Eight sealed power units of a sweeper need a common carrier that also draws heat from their bases. It stands across the machine. Datum: centreline, y rearward, z from the ground.

Steel side walls have inner faces at x = ±247, with 5.5 mm holes at y = 580, z = 430 and 580, reached from outside only. The space ahead of y = 560 is for the units and their cables. Behind, a sloping chute is at y = 593 at z = 408 and recedes upward. A deck, fitted after the panel, closes the top at z = 615.

Units, length × height in mm: 104 × 50, 116 × 60, 100 × 70, 124 × 70, 160 × 90, 100 × 70, 74 × 70 and 110 × 80. Each is held by M4 screws 6 mm from its ends: two at mid-height, or four, 10 mm from its upper and lower edges, if it is 80 or more high. Together they weigh 3.4 kg. The whole panel is fitted on the bench. 200 a year.

The units fall into two rows that are each 444 mm long, so a panel 198 mm high, from z = 408 to 606, holds them all on its front face.

I choose 5 mm aluminium 5052. It spreads the heat, bends without cracking at a 7.5 mm inner radius, and is thick enough to tap. The 20 M4 and four M5 threads go straight into it, so no nuts are needed on the side that faces the chute.

Both ends bend back into flanges 32 mm deep, which end at y = 592. At the lower edge the chute leaves no room for more. The flanges stand 0.3 mm inside each side wall, so the loaded panel drops in from above and is then screwed from outside. The blank is laser-cut, bent and tapped. The four M5 holes and the six outermost M4 holes lie only 5 to 8 mm from the bends, which would pull them out of round, so they are drilled after bending.

The part in CadQuery (millimetres):

```python
"""Power panel. Thick, for its threads and to spread the drivers' heat."""

import cadquery as cq

PLATE = 5  # sheet thickness
PLAY = 0.3
SIDE_X = 247
POWER_PANEL_Y, POWER_PANEL_Z = 560, (408, 606)
MODULES = {  # length, width (upright on this panel), depth off the base; x and z of the middle on this panel
    "Fuse holder": ((104, 50, 40), (-178, 570)),
    "Contactor": ((116, 60, 55), (-62, 565)),
    "Safety relay": ((100, 70, 45), (50, 568)),
    "Converter 24 V": ((124, 70, 35), (168, 560)),
    "Wheel driver": ((160, 90, 35), (150, 458)),
    "Brush driver": ((100, 70, 30), (12, 458)),
    "Converter 12 V": ((74, 70, 30), (-82, 458)),
    "Roller driver": ((110, 80, 35), (-178, 458)),
}
POWER_PANEL_SEATS = [(POWER_PANEL_Y + 20, z) for z in (430, 580)]


def module_seats(name):
    (length, width, _), (u, v) = MODULES[name]
    rows = (10 - width / 2, width / 2 - 10) if width >= 80 else (0,)
    return [(u + i * (length / 2 - 6), v + row) for i in (1, -1) for row in rows]


def block(x, y, radius):
    """A block from y to the rear edge of the flanges, with its front corners rounded."""
    bottom, top = POWER_PANEL_Z
    return (
        cq.Workplane("XY", origin=(0, y, bottom))
        .box(2 * x, POWER_PANEL_Y + 32 - y, top - bottom, centered=(True, False, False))
        .edges("|Z and <Y")
        .fillet(radius)
    )


x, y = SIDE_X - PLAY, POWER_PANEL_Y
bend = 1.5 * PLATE  # inner radius

plate = block(x, y, bend + PLATE).cut(block(x - PLATE, y + PLATE, bend))

# Holes through both side flanges
plate = plate.cut(
    cq.Workplane("YZ").pushPoints(POWER_PANEL_SEATS).circle(5 / 2).extrude(SIDE_X, both=True)
)

# Holes for the modules
plate = plate.cut(
    cq.Workplane("XZ", origin=(0, y - 2, 0))
    .pushPoints([seat for name in MODULES for seat in module_seats(name)])
    .circle(4 / 2)
    .extrude(-12)
)

result = plate
```
